Hang a gearmotor under a conveyor rail so that its chain can be tightened. Datum: the motor's shaft and its mounting face; x runs downstream, y up, and z from the face toward the chain.

- Motor: 4.6 kg, centre of mass about 100 mm behind the face. Boss 34 mm; four M6 screws on a 104 mm circle, at 45°, whose middle is 18 mm below the shaft.
- Chain: plane at z 30, pulls up with 540 N at most. Give it 8 mm of adjustment.
- Rail: its flat underside is at y 71.4 and runs at 14° to the face. It has two M6 nuts, at x -110, z 22 and x 110, z 77.
- Chain cover: 170 mm wide between its flanges, held by M5 screws from the chain side at x ±100, y 27 and -63.

Fitters reach the rail screws from below. It works in a dry hall, under the rollers. Each conveyor has one; we make 200 a year.

The rail offers a horizontal face and the motor needs a vertical one, so this is one laser-cut sheet of S235, 5 mm thick, with two ears folded over at the top.

The ears are 40 mm wide and unequal, about 36 and 91 mm long, because the rail runs away from the motor's face at 14°. Slits beside them free the bends. Between them the sheet continues up to 2 mm under the rail and closes the back of the cover.

The motor's screws pass slots 6.6 mm wide with 8 mm of travel, and the boss has an opening of 36 x 44 mm. The motor slides down to tighten the chain. The cover's screws go into M5 threads in the sheet.

The chain's pull less the motor's weight is 495 N, about half of it on each ear. The long ear's screw sits 77 mm out, so its fold bends with 248 x 0.077 = 19 N m. On 40 x 5 mm that is about 115 MPa, half the steel's yield.

CAD program (build123d, mm):

```python
"""Motor plate. The origin is on the shaft's axis in the chain's plane, so the motor's mounting face lies at z -30; x and y are as in the brief."""

import math
from collections import defaultdict, namedtuple
from build123d import *

G18 = 9.73  # ISO 228 G1/8
PITCH = {2: 0.4, 2.5: 0.45, 3: 0.5, 4: 0.7, 5: 0.8, 6: 1, 8: 1.25, G18: 0.907, 10: 1.5, 12: 1.75, 16: 2}
CLEAR = {2: 2.4, 2.5: 2.9, 3: 3.4, 4: 4.5, 5: 5.5, 6: 6.6, 8: 9, 10: 11, 12: 13.5}
SUNK = 0.4  # a countersunk head lies so far under the face
CONV_W = 576
RAIL_Z = 498
RAIL_T = 3
RAIL_SCREW_X = CONV_W / 2 - 20
ROLLER_Z = 563
FIRST_ROLLER = -905
SKEW = 14
CHAIN_PITCH = 9.525
CHAIN_SPAN, DRIVE_SPAN = 10.5 * CHAIN_PITCH, 15.25 * CHAIN_PITCH  # roller to roller, roller to gearmotor
ROLLER_PITCH = CHAIN_SPAN / math.cos(math.radians(SKEW))
SPROCKET_AT = 538
DRIVEN = 6  # the gearmotor's chain runs round this roller and the next
MOTOR_DROP = math.sqrt(DRIVE_SPAN**2 - (CHAIN_SPAN / 2) ** 2)
MOTOR_PCD = 104
MOTOR_PLATE_T = 5
MOTOR_FACE = -30
MOTOR_OFFSET = 18
MOTOR_BOSS = 34
MOTOR_PLATE_W, MOTOR_EAR, MOTOR_PLATE_LOW, MOTOR_SLIDE = 260, 40, -90, 8  # the gearmotor slides to tension its chain
COVER_W = 170
COVER_GAP = 2
COVER_SCREW = (100, 45)
X, Y, Z = Vector(1, 0, 0), Vector(0, 1, 0), Vector(0, 0, 1)
UP = (Align.CENTER, Align.CENTER, Align.MIN)
CUT = Mode.SUBTRACT


def outline(points, plane=Plane.XY):
    """A closed polygon; a third number rounds that corner."""
    with BuildSketch(plane) as sketch:
        with BuildLine():
            Polyline(*[p[:2] for p in points], close=True)
        make_face()
        for x, y, radius in (p for p in points if len(p) > 2):
            fillet(sketch.vertices().sort_by_distance((x, y, 0))[0], radius)
    return sketch.sketch


def rectangle(x0, x1, y0, y1, radius=0):
    return [(x, y, radius) if radius else (x, y) for x, y in ((x0, y0), (x1, y0), (x1, y1), (x0, y1))]


def folded(points, t, plane, radius=0):
    """The section of a folded sheet. Its metal lies t to the left of the points; the inside radius is t unless given."""
    path, radius = [Vector(p) for p in points], radius or t
    ways = [(b - a).normalized() for a, b in zip(path, path[1:])]
    near, far = [], []
    for p, a, b in zip(path, ways[:1] + ways, ways + ways[-1:]):
        q = p + (Z.cross(a) + Z.cross(b)) * (t / (1 + a.dot(b)))
        turn = a.cross(b).Z
        radii = [(), ()] if abs(turn) < 1e-6 else [(radius + t,), (radius,)][:: 1 if turn > 0 else -1]
        near.append((p.X, p.Y, *radii[0]))
        far.append((q.X, q.Y, *radii[1]))
    return outline(near + far[::-1], plane)


def block(x0, x1, y0, y1, z0, z1, radius=0, mode=Mode.ADD):
    extrude(outline(rectangle(x0, x1, y0, y1, radius), Plane.XY.offset(z0)), z1 - z0, dir=Z, mode=mode)


def polar(d, angle, z=0):
    return Vector(d / 2, 0, z).rotate(Axis.Z, angle)


def circle_of(d, count, z=0, start=0):
    return [polar(d, start + k * 360 / count, z) for k in range(count)]


Bore = namedtuple("Bore", "at way d depth thread thread_depth sink pitch", defaults=(0, 0, 0, 0))


def clearance(spots, way, m, depth, sunk=False):
    return [Bore(Vector(p), Vector(way), CLEAR[m], depth, sink=round(2.24 * m + 2 * SUNK, 1) * sunk) for p in spots]


def tapped(spots, way, m, depth, blind=False, pitch=0):
    pitch = pitch or PITCH[m]
    return [Bore(Vector(p), Vector(way), round((m - pitch) * 20) / 20, depth + 3 * pitch * blind, m, depth, pitch=pitch) for p in spots]


def drill(bores):
    alike = defaultdict(list)
    for bore in bores:
        alike[bore[2:]].append(Plane(bore.at, z_dir=bore.way).location)
    for (d, depth, thread, thread_depth, sink, _), places in alike.items():
        with Locations(*places):
            if depth > thread_depth:
                Cylinder(d / 2, depth, align=UP, mode=CUT)
            if thread:
                Cylinder(thread / 2, thread_depth, align=UP, mode=CUT)
            if sink:
                Cone(sink / 2, d / 4, sink / 2 - d / 4, align=UP, mode=CUT)


ROLLER_WAY = X.rotate(Axis.Z, SKEW)
RAIL_IN = CONV_W / 2 - RAIL_T


def roller_place(k):
    """z runs along the axle from the near rail, y up."""
    return Plane((-RAIL_IN, FIRST_ROLLER - k * ROLLER_PITCH, ROLLER_Z), Y.rotate(Axis.Z, SKEW), ROLLER_WAY).location


MOTOR_PLACE = roller_place(DRIVEN) * Pos(-CHAIN_SPAN / 2, -MOTOR_DROP, SPROCKET_AT)
MOTOR_TOP = RAIL_Z - MOTOR_PLACE.position.Z


def motor_ear_spots():
    """Where the motor plate's two ears meet the far rail's screw line."""
    skew, side_x = math.radians(SKEW), (MOTOR_PLATE_W - MOTOR_EAR) / 2
    return [Vector(x, MOTOR_TOP - MOTOR_PLATE_T, (RAIL_SCREW_X - MOTOR_PLACE.position.X + x * math.sin(skew)) / math.cos(skew)) for x in (-side_x, side_x)]


def motor_spots(z):
    """The upper two come first."""
    return [p - Y * MOTOR_OFFSET for p in circle_of(MOTOR_PCD, 4, z, 45)]


def cover_spots(z):
    return [Vector(x * COVER_SCREW[0], y * COVER_SCREW[1] - MOTOR_OFFSET, z) for x in (-1, 1) for y in (-1, 1)]


def motor_plate_bores():
    return tapped(cover_spots(MOTOR_FACE + MOTOR_PLATE_T), -Z, 5, MOTOR_PLATE_T) + clearance(motor_ear_spots(), Y, 6, MOTOR_PLATE_T)


t = MOTOR_PLATE_T
with BuildPart() as plate:
    block(-MOTOR_PLATE_W / 2, MOTOR_PLATE_W / 2, MOTOR_PLATE_LOW, MOTOR_TOP - 20, MOTOR_FACE, MOTOR_FACE + t)
    block(-COVER_W / 2, COVER_W / 2, 0, MOTOR_TOP - COVER_GAP, MOTOR_FACE, MOTOR_FACE + t)
    for spot in motor_ear_spots():
        ear = [(0, MOTOR_FACE), (MOTOR_TOP, MOTOR_FACE), (MOTOR_TOP, spot.Z + 14)]
        extrude(folded(ear, t, Plane.YZ.offset(spot.X)), MOTOR_EAR / 2, both=True)
    with BuildSketch(Plane.XY.offset(MOTOR_FACE)):
        SlotCenterToCenter(MOTOR_SLIDE, MOTOR_BOSS + 2, rotation=90)
        with Locations(*motor_spots(0)):
            SlotCenterToCenter(MOTOR_SLIDE, CLEAR[6], rotation=90)
    extrude(amount=t, mode=CUT)
    drill(motor_plate_bores())

result = plate.part
```
